Please design the fixed base of a six-axis arm. Heights are square to its underside, distances from the J1 axis, with x forward and y to the left. As mounted, the whole base leans 45° forward.

On top sits the J1 reducer: 230 mm flange seated at 196, spigot 196 mm, fifteen M8 screws on a 213 circle, 20° apart with the three rearmost places left out, driven from below. Under it a 150 mm gear wheel runs in grease, its end carried by a 60 × 78 × 10 bearing at 102 to 112, with a 50 × 65 × 8 seal beneath. Cables pass down the middle in a 50 mm tube.

The motor lies behind the axis at height 140: flange face 125 back, 130 mm square, pilot 100, four M8 on a 145 circle. It must come out rearward with the arm in place. A box covers it, on M6 screws at ±113 across, heights 40 and 160.

The turret carries a stop buffer, 26 mm across, at radius 141 and reaching down to 216. It points back when J1 is at zero, and the base must stop it just past 170° either way.

The left wall takes a battery box on M4 screws at x = −122 and 32, height 100, with a 25 mm cable hole midway. M6 threads are needed in the rear face, for an earth screw at y = −44, height 16, and a cable post at y = 0, height 20, and under the gear room at (−58, −19) for a cable clamp.

Below is a steel plate with M16 threads on a 290 square and 8 mm dowels at (−85, 150) and (55, −150). Loads: 2,400 N m twist, 3,600 N m tilt. Coolant mist; 4,000 a year.

A closed housing with a gear room inside it calls for cores, so this is a sand casting. Iron suits it: the base doesn't move, so its weight costs the drives nothing.

The tilting moment over the 290 mm square is 3,600 / 0.29 = 12.4 kN on two M16 screws, which the 22 mm foot, 343 mm square, spreads into the walls. Those are 7 mm thick and rise to a 28 mm deck under the reducer.

A round pot, 180 mm outside and 160 inside, hangs from the deck. It keeps the grease in, and its floor holds bearing and seal in line with the reducer's register, all bored on one axis. The rear wall opens in a door for the motor. A full-width sill below the door feeds metal from the foot to its lower screw bosses.

Four reamed holes pass through the foot, of which the dowels use a diagonal pair. Two grease ports serve as inlet and outlet.

The part in CadQuery (millimetres):

```python
"""Base."""

import math

import cadquery as cq

PITCH = {4: 0.7, 6: 1.0, 8: 1.25, 10: 1.5}
CLEARANCE = {8: 9, 16: 18}
COUNTERBORE = {8: 15, 16: 34}
LEAD_IN = 0.5
SLIP = 0.05
SQUEEZED = 1.2
DRILL_POINT = 140
DRAFT_ANGLE = 1  # of sand-cast walls, from the parting
DRAFT = math.tan(math.radians(DRAFT_ANGLE))


def on_x(x, y=0, z=0, way=1):
    return cq.Plane((x, y, z), (0, 1, 0), (way, 0, 0))


def on_y(y, x=0, z=0, way=-1):
    return cq.Plane((x, y, z), (1, 0, 0), (0, way, 0))


def on_z(z, x=0, y=0, way=1):
    return cq.Plane((x, y, z), (1, 0, 0), (0, 0, way))


def upright(x):
    """A plane across x whose sketches are given as (z, y)."""
    return cq.Plane((x, 0, 0), (0, 0, 1), (-1, 0, 0))


def polar(r, angle):
    return r * math.cos(math.radians(angle)), r * math.sin(math.radians(angle))


def circle_of(d, count, start=0.0, gap=0.0):
    """Places on a pitch circle, less those within gap degrees of +x."""
    angles = [(start + 360 * k / count) % 360 for k in range(count)]
    return [polar(d / 2, a) for a in angles if min(a, 360 - a) >= gap]


def grid_of(w, h):
    return [(w / 2, h / 2), (-w / 2, h / 2), (-w / 2, -h / 2), (w / 2, -h / 2)]


def both_sides(half):
    return [*half, *((p[0], -p[1], *p[2:]) for p in reversed(half))]


def oblong(x0, x1, y0, y1, r=0):
    return [(x0, y0, r), (x1, y0, r), (x1, y1, r), (x0, y1, r)]


def outline(corners, z=0.0, inset=0.0):
    """A closed wire at height z through corners (x, y, radius), moved inward by inset."""
    points = [cq.Vector(c[0], c[1], z) for c in corners]
    hand = math.copysign(1, sum(a.cross(b).z for a, b in zip(points, points[1:] + points[:1])))
    bends = []
    for k, (p, corner) in enumerate(zip(points, corners)):
        u, v = (points[k - 1] - p).normalized(), (points[(k + 1) % len(points)] - p).normalized()
        half, middle = math.acos(u.dot(v)) / 2, (u + v).normalized()
        convex = math.copysign(1, hand * v.cross(u).z)
        p = p + middle * (convex * inset / math.sin(half))
        r = max(corner[2] - convex * inset, 1) if len(corner) > 2 and corner[2] else 0
        bends.append((p + u * (r / math.tan(half)), p + middle * (r / math.sin(half) - r), p + v * (r / math.tan(half))))
    edges = []
    for bend, following in zip(bends, bends[1:] + bends[:1]):
        if (bend[0] - bend[2]).Length > 1e-6:
            edges.append(cq.Edge.makeThreePointArc(*bend))
        edges.append(cq.Edge.makeLine(bend[2], following[0]))
    return cq.Wire.assembleEdges(edges)


def slab(corners, plane, z0, z1, taper=0):
    solid = cq.Solid.extrudeLinear(outline(corners, z0), [], cq.Vector(0, 0, z1 - z0), taper)
    return cq.Workplane(obj=solid.moved(cq.Location(plane)))


def lofted(sections, inset=0.0):
    """A ruled loft through sections (z, corners)."""
    return cq.Workplane(obj=cq.Solid.makeLoft([outline(corners, z, inset) for z, corners in sections], True))


def tapered(corners, parting, height):
    """A slab that has this outline at the parting, and is drafted from there."""
    wires = [outline(corners, parting), outline(corners, parting + height, DRAFT * height)]
    return cq.Workplane(obj=cq.Solid.makeLoft(wires, True))


def spun(profile):
    return cq.Workplane("XZ").polyline(profile).close().revolve(360, (0, 0, 0), (0, 1, 0)).val()


def seat(face, d, depth, fit=False):
    """A round machined recess: face is its floor, and its wall rises by depth. A fit (H7) has a lead-in."""
    r = d / 2
    mouth = [(r, depth - LEAD_IN), (r + LEAD_IN, depth)] if fit else [(r, depth)]
    return cq.Workplane(obj=spun([(0, 0), (r, 0), *mouth, (0, depth)]).moved(cq.Location(face)))


def drilled(face, at, *steps):
    """Like holes in a face, whose normal points out of the metal, with steps (diameter, depth)."""
    profile, top = [(0, 0)], 0
    for d, depth in steps:
        profile += [(d / 2, -top), (d / 2, -depth)]
        top = depth
    profile.append((0, -top - steps[-1][0] / 2 / math.tan(math.radians(DRILL_POINT / 2))))
    tool = spun(profile)
    return cq.Workplane(face).pushPoints(at).eachpoint(lambda loc: tool.moved(loc), True)


def tapped(face, at, size, length):
    return drilled(face, at, (size, length), (size - PITCH[size], length + 2.5 * PITCH[size]))


def screwed(face, at, size, length, grip):
    """Tapped holes for cap screws, of which grip is what they clamp."""
    return tapped(face, at, size, length - grip + 2 * PITCH[size])


LARGE_MOTOR = dict(thick=14, pilot=(100, 5), circle=145, screw=(8, 25))
LARGE = dict(od=230, spigot=196, flange=(8, 36), length=54, tube=(44, 50), room=(160, 85), bearing=(60, 78, 10), seal=(50, 65, 8))
J1_Z = 232

EARTH_GRIP = 1 + 0.7  # ring lug and lock washer
FOOT, FOOT_THICK, BASE_WALL, DECK = 343, 22, 7, (168, 196)
BASE_PLAN = both_sides([(-FOOT / 2, -126, 14), (154, -126, 118)])
BASE_NECK = both_sides([(-FOOT / 2, -122, 14), (140, -122, 116)])
BASE_CROWN = both_sides([(-FOOT / 2, -119, 14), (121, -119, 116)])
BASE_BROW = both_sides([(90, -75, 5), (147, -34, 14)])  # kept 24 behind the edge of the foot, which the vise grips
BASE_STOP = both_sides([(185, -27.2, 0), (196, -27, 0), (214, -9.6, 0), (225, -9.4, 3)])  # (z, y)
FOOT_STRIP, STRIP_TOP = oblong(-116, 106, 128, 168, 6), 26
FOOT_HOLES = both_sides([(-85, 150), (55, 150)])
JACK_HOLES = both_sides([(150, 114)])
GEAR_POT, J1_ROOM_END, J1_WALL_END = 180, 120, 143
J1_BEVEL_APEX = 92
J1_MOTOR = on_x(-125, 0, J1_Z - J1_BEVEL_APEX, way=-1)
J1_MOTOR_POCKET = oblong(-66.5, 66.5, -66.5, 66.5, 28)
BASE_DOOR = both_sides([(26, -88, 10), (125, -88, 20), (208, -62, 12)])  # (z, y)
BASE_SILL = both_sides([(5, -122), (40, -122), (40, -103), (BASE_DOOR[0][0], -100)])  # (z, y): through it the foot feeds the door's lower screw bosses
BASE_PORCH = both_sides([(4, -108, 6), (130, -108, 30), (214, -68, 16)])
BOX_WALL = 5
BATTERY_BOX = on_y(130, -45, 100, way=1).rotated((DRAFT_ANGLE, 0, 0))
BASE_BACK = on_x(-FOOT / 2, way=-1)
BASE_POST = on_x(-FOOT / 2, 0, 20, way=-1)
BASE_CLAMP = on_z(J1_Z - J1_WALL_END, -58, -19, way=-1)
EARTH_SCREW = on_x(-FOOT / 2, -44, 16, way=-1)
J1_GREASE = [on_y(side * 123, 0, 158, way=side) for side in (1, -1)]  # the gear room's inlet and outlet
ANCHOR_SCREWS = grid_of(290, 290)
J1_CASE_SCREWS = circle_of(213, 18, 0, 30)
J1_MOTOR_SCREWS = circle_of(LARGE_MOTOR["circle"], 4, 45)
BOX_SCREWS = [(y, -z) for y in (-113, 113) for z in (40, 160)]
BATTERY_SCREWS = [(-77, 0), (77, 0)]


def gear_case_seats(j, room_end, wall_end):
    """Register, gear room, bearing seat, seal seat and cable bore in the link that holds a reducer's case."""
    bearing_end = room_end + j["bearing"][2]
    seal_d, seal_width = j["seal"][1:]
    steps = [(j["spigot"], j["length"] + 0.5, True), (j["room"][0], room_end, False), (j["bearing"][1], bearing_end, True),
             (seal_d + 4, bearing_end + 1, False), (seal_d, bearing_end + 1 + seal_width, True), (j["tube"][1] + 3, wall_end, False)]
    tops = [j["flange"][1], *(end for _, end, _ in steps)]
    seats = [seat(on_z(J1_Z - end), d, end - top, fit) for (d, end, fit), top in zip(steps, tops)]
    return [seat(on_z(J1_Z - j["flange"][1]), j["od"] + 7, 8), *seats]


def base_body():
    # Foot and outer walls
    body = slab(oblong(-FOOT / 2 - 1, FOOT / 2, -FOOT / 2, FOOT / 2, 26), on_z(0), 0, FOOT_THICK, DRAFT_ANGLE)
    body = body.cut(slab(oblong(-FOOT, -FOOT / 2, -FOOT, FOOT), on_z(0), -10, 50))
    body = body.union(lofted([(FOOT_THICK, BASE_PLAN), (174, BASE_NECK), (DECK[1], BASE_CROWN)]))
    body = body.union(slab(BASE_PORCH, upright(0), 100, FOOT / 2).intersect(tapered(oblong(-200, -115, -150, 150), 0, 230)))
    body = body.union(lofted([(150, [(x - 32, y, r) for x, y, r in BASE_BROW]), (178, BASE_BROW),
                              (DECK[1] - 3, [(x - 0.5, y, r) for x, y, r in BASE_BROW])]))
    body = body.union(slab(BASE_STOP, upright(0), -160, -110).intersect(tapered(oblong(121, 146.5, -40, 40), 180, 50)))
    for side in (1, -1):
        body = body.union(tapered([(x, side * y, r) for x, y, r in FOOT_STRIP], FOOT_THICK, STRIP_TOP - FOOT_THICK))
    body = body.union(slab([(-86, -40, 10), (86, -40, 10), (88.5, 82, 0), (-88.5, 82, 0)], BATTERY_BOX, -10, 0))

    # Hollow, less the grease bosses and the sill
    hollow = lofted([(-1, BASE_PLAN), (DECK[0], BASE_NECK)], BASE_WALL)
    for port in J1_GREASE:
        hollow = hollow.cut(slab(oblong(-9, 9, -14, 14, 4), port, -40, 0))
    hollow = hollow.cut(slab(BASE_SILL, upright(-FOOT / 2), -23, 0))
    body = body.cut(hollow)

    # Screw bosses, gear pot and motor wall
    body = body.union(cq.Workplane(BASE_BACK).pushPoints(BOX_SCREWS).circle(18 / 2).extrude(-22))
    body = body.union(cq.Workplane(on_z(J1_Z - J1_WALL_END)).circle(GEAR_POT / 2).extrude(DECK[0] + 1 - (J1_Z - J1_WALL_END)))
    body = body.union(cq.Workplane(J1_MOTOR).workplane(offset=-50).circle(74 / 2).extrude(40))
    body = body.union(cq.Workplane(J1_MOTOR).workplane(offset=-19).pushPoints(J1_MOTOR_SCREWS[2:]).circle(18 / 2).extrude(18))
    body = body.union(slab(oblong(-66, 66, -40, 66, 29), J1_MOTOR, -20, 2))

    # Door and motor pocket
    body = body.cut(slab(BASE_DOOR, upright(0), 2 - J1_MOTOR.origin.x, FOOT))
    return body.cut(slab(J1_MOTOR_POCKET, J1_MOTOR, 0, 2))


MOTOR_X, MOTOR_Z = J1_MOTOR.origin.x, J1_MOTOR.origin.z
BASE_SEATS = [*gear_case_seats(LARGE, J1_ROOM_END, J1_WALL_END + 1),
              seat(on_x(MOTOR_X + 5.5, 0, MOTOR_Z, way=-1), LARGE_MOTOR["pilot"][0], 5.5, True),
              seat(on_x(MOTOR_X + 56, 0, MOTOR_Z, way=-1), 54, 50.5)]

UNDERSIDE = on_z(0, way=-1)
CASE_SCREW_FACE = cq.Plane((0, 0, J1_Z - 64), (-1, 0, 0), (0, 0, -1))
BASE_HOLES = [
    drilled(UNDERSIDE, ANCHOR_SCREWS, (CLEARANCE[16], FOOT_THICK + 1)),
    drilled(on_z(FOOT_THICK), ANCHOR_SCREWS, (COUNTERBORE[16], 2), (CLEARANCE[16], 4)),
    drilled(CASE_SCREW_FACE, J1_CASE_SCREWS, (COUNTERBORE[8], 2), (CLEARANCE[8], 2 + 26 + 0.5)),
    screwed(J1_MOTOR, J1_MOTOR_SCREWS, *LARGE_MOTOR["screw"], LARGE_MOTOR["thick"]),
    screwed(BASE_BACK, BOX_SCREWS, 6, 16, BOX_WALL + SQUEEZED),
    tapped(BASE_POST, [(0, 0)], 6, 12),
    tapped(BASE_CLAMP, [(0, 0)], 6, 12),
    screwed(EARTH_SCREW, [(0, 0)], 6, 12, EARTH_GRIP),
    screwed(BATTERY_BOX, BATTERY_SCREWS, 4, 10, 3),
    drilled(BATTERY_BOX, [(0, 0)], (25, 18)),
    *(drilled(port, [(0, 0)], (8, 11), (8 - PITCH[8], 47)) for port in J1_GREASE),
    drilled(UNDERSIDE, FOOT_HOLES, (8 + SLIP, STRIP_TOP + 2)),
    tapped(UNDERSIDE, JACK_HOLES, 10, FOOT_THICK + 3),
]

result = base_body()
for cutter in [*BASE_SEATS, *BASE_HOLES]:
    result = result.cut(cutter)
```
